- Long middle piece of a hollow drive line in a robot's forearm. It passes torque between two machined end pieces.
- Each end piece has a plain round socket, Ø25.15 and 25 mm deep. The socket floors are 543 mm apart.
- Peak torque 11 N m, either way; speed up to 2,970 rpm.
- A separate Ø12 shaft turns inside it along its whole length.
- Around it lies another turning tube with a Ø34 bore.
- The end pieces carry the bearings, with centres 562 mm apart, and must end up in line with each other.
- Dry, up to about 80 °C.
- Make 200 a year.

Turning one 600 mm hollow shaft from solid would waste bar and bend in the lathe. Here the long part is stock S355 tube, 25 × 2.5 mm, cold-drawn to precision size (sold as E355), sawn to 543 mm and not machined further. All other accuracy sits in the end pieces.

The sockets leave 0.075 mm all round for retaining compound, or 0.035 to 0.115 mm with the drawn tube's ±0.08 mm on diameter. Ordinary structural tube, at ±0.5 mm, might not go in. While it cures, the end pieces can be held in line, so the tube itself needn't be perfectly straight. At 11 N m each joint carries 880 N over π × 25 × 25 = 1,960 mm², or 0.45 MPa.

The tube's shear stress is 11,000 / 1,810 = 6 MPa. The Ø20 bore leaves 4 mm round the inner shaft, and the outside clears the outer tube by 4.5 mm. Over 562 mm it would whirl near 12,000 rpm, four times its top speed.

CAD program (CadQuery, mm):

```python
"""Pitch tube."""

import cadquery as cq

CASE_BACK = 128
PITCH_TUBE_D = 25
PITCH_TUBE_BORE = 20
PITCH_TUBE_SHOULDER = 681
TUBE_END_COLLAR = 30
TUBE_END_SOCKET = 25

COLLARS = (CASE_BACK + TUBE_END_COLLAR, PITCH_TUBE_SHOULDER - TUBE_END_COLLAR)
TUBE_SPAN = (COLLARS[0] - TUBE_END_SOCKET, COLLARS[1] + TUBE_END_SOCKET)

tube = (
    cq.Workplane("XY")
    .workplane(offset=TUBE_SPAN[0])
    .circle(PITCH_TUBE_D / 2)
    .circle(PITCH_TUBE_BORE / 2)
    .extrude(TUBE_SPAN[1] - TUBE_SPAN[0])
)

result = tube
```
